At the rear end of each of a motor's twelve stator teeth, something must keep an 80-turn coil off the steel, hold the coil's two terminal pins and carry a ring-shaped circuit board 5.6 mm above the steel. With heights from the steel's end face and radii from the motor's axis, the tooth is 4.4 mm wide from radius 19.3 to 24.5, its tip is 7.2 mm wide and ends at 18.5, and its yoke has a 1.1 mm hole at 25.9; slot liners of 0.19 mm paper cover the tooth's flanks, the back of its tip and the inside of its yoke, and run 1.4 mm past the end face; the pins, 0.8 x 6 mm, start at height 1.5 on radius 25.5, 4.5° to each side. The coil builds up 2.6 mm at its inner end and 3.45 mm at its outer end, each tooth spans 30°, a neighbour's 1 mm round rib slides past in the edge at radius 26.45, and 1.2 million are needed a year for 200 V windings near 90 °C.

Insulation, pin holder and board support go into one moulding of flame-retardant PA6-GF30, made round the two pins.

A pad 1.7 mm thick lifts the wire over the tooth's end. The inner lip is 4.3 mm high, level with the coil there (1.7 + 2.6). At the outer end the coil reaches 5.15 mm, so two horns rise to 5.6 mm: they hold the coil in, and the board rests on them with 0.45 mm left over the wire.

Between the horns the block is only 3.9 mm high. It grips 2.4 mm of each pin and leaves room to wrap the wire round the rest. The outer lip is cut back at its ends, so the neighbour's rib slides past.

A tapered peg, 1 mm thick and 1.5 mm long, locates the piece in the yoke's hole. The gate is at the peg's tip, where its scar stands free in the hole and can't lift the piece off the steel.

CAD program (build123d, mm):

```python
"""Rear insulator. Moulded round the coil's two pins; the connection ring rests on its two horns."""

import math
from build123d import *

TEETH, STATOR_D, STATOR_BORE = 12, 55, 37
HALF_PITCH = 180 / TEETH
YOKE_Y, TOOTH_W, TIP_W, NECK_Y = 24.5, 4.4, 7.2, 19.3
YOKE_PEG_Y = 25.9
YOKE_PEG_D = 1
YOKE_PEG_L = 1.5
FILM = 0.19
END_PAD = 1.7
INNER_LIP_H = 4.3
STANDOFF_H = 5.6
LIP_T = 1
PLATE_Y = 26.45
COIL_OFF = FILM + 0.04
COIL_Y0 = NECK_Y + COIL_OFF
PIN_CIRCLE, PIN_TURN, PIN_D, PIN_L, PIN_FOOT = 51, 4.5, 0.8, 6, 1.5  # in pairs, so that the ring fits only where it is wired rightly
PIN_BLOCK_W, PIN_BLOCK_H = 6.2, 3.9
PIN_X = PIN_CIRCLE / 2 * math.sin(math.radians(PIN_TURN))
PIN_Y = PIN_CIRCLE / 2 * math.cos(math.radians(PIN_TURN))
LOW = (Align.CENTER, Align.CENTER, Align.MIN)
HIGH = (Align.CENTER, Align.CENTER, Align.MAX)


def tan(degrees):
    return math.tan(math.radians(degrees))


def edge_x(y, inset=0):
    """Where a stator segment's edge, moved in by inset, crosses y."""
    return y * tan(HALF_PITCH) - inset / math.cos(math.radians(HALF_PITCH))


def outline(points, plane=Plane.XY):
    """A closed outline through (x, y); a third number rounds that corner."""
    with BuildSketch(plane) as sketch:
        with BuildLine():
            Polyline(*[p[:2] for p in points], close=True)
        make_face()
        for x, y, radius in [p for p in points if len(p) > 2]:
            fillet(sketch.vertices().sort_by_distance((x, y))[0], radius)
    return sketch.sketch


def mirrored(points):
    """The right half of an outline, followed by its left half."""
    return [*points, *[(-p[0], *p[1:]) for p in points[::-1]]]


PIN_SEATS = [Pos(x, PIN_Y, PIN_FOOT) for x in (-PIN_X, PIN_X)]
LIP_X, LIP_Y = edge_x(YOKE_Y, 0.15), YOKE_Y + LIP_T
LIP_END = [(LIP_X, YOKE_Y), (LIP_X - 0.5, LIP_Y)]  # cut back, so that the next segment's rib slides past


def coil_end(lip_h):
    """What both insulators share: z = 0 lies on the stack's end, and the slot liners lap its pad and both lips."""
    flank, bore = TOOTH_W / 2, STATOR_BORE / 2 + 0.03
    tip = (TIP_W / 2, math.sqrt(bore**2 - (TIP_W / 2) ** 2))
    with BuildPart() as insulator:
        with BuildSketch():  # inner lip
            with BuildLine():
                Polyline(*mirrored([tip, (tip[0], NECK_Y), (flank - 0.1, NECK_Y), (flank - 0.3, COIL_Y0 - 0.02)]))
                ThreePointArc((-tip[0], tip[1]), (0, bore), tip)
            make_face()
        extrude(amount=INNER_LIP_H, dir=(0, 0, 1), taper=0.5)
        extrude(outline(mirrored([(flank, 0), (flank - 0.02, END_PAD, 0.3)]), Plane.XZ.offset(0.3 - NECK_Y)), amount=YOKE_Y - NECK_Y + 0.6,
                dir=(0, 1, 0))  # pad under the coil's end
        extrude(outline(mirrored([*LIP_END, (PIN_BLOCK_W / 2, LIP_Y + 0.6), (flank, PLATE_Y)])), amount=LIP_T, dir=(0, 0, 1),
                taper=1)  # plate on the yoke
        extrude(outline(mirrored(LIP_END)), amount=lip_h, dir=(0, 0, 1), taper=1)  # outer lip
        with Locations((0, YOKE_PEG_Y)):
            Cone(YOKE_PEG_D / 2 - 0.04, YOKE_PEG_D / 2, YOKE_PEG_L, align=HIGH)
    return insulator.part


def make_pin(d, length):
    with BuildPart() as pin:
        Cylinder(d / 2, length, align=LOW)
        chamfer(pin.edges().filter_by(GeomType.CIRCLE), d / 8)
    return pin.part


def make_coil_pin():
    return make_pin(PIN_D, PIN_L)


with BuildPart() as insulator:
    add(coil_end(PIN_BLOCK_H))
    extrude(outline(mirrored([(PIN_BLOCK_W / 2, YOKE_Y), (PIN_BLOCK_W / 2, LIP_Y + 0.6), (TOOTH_W / 2, PLATE_Y)])), amount=PIN_BLOCK_H,
            dir=(0, 0, 1), taper=1)  # block for the pins
    with BuildSketch():
        add(outline(mirrored(LIP_END)))
        Rectangle(PIN_BLOCK_W, STATOR_D, mode=Mode.SUBTRACT)
    extrude(amount=STANDOFF_H, dir=(0, 0, 1), taper=1)
    with Locations(*PIN_SEATS):
        add(make_coil_pin(), mode=Mode.SUBTRACT)

result = insulator.part
```
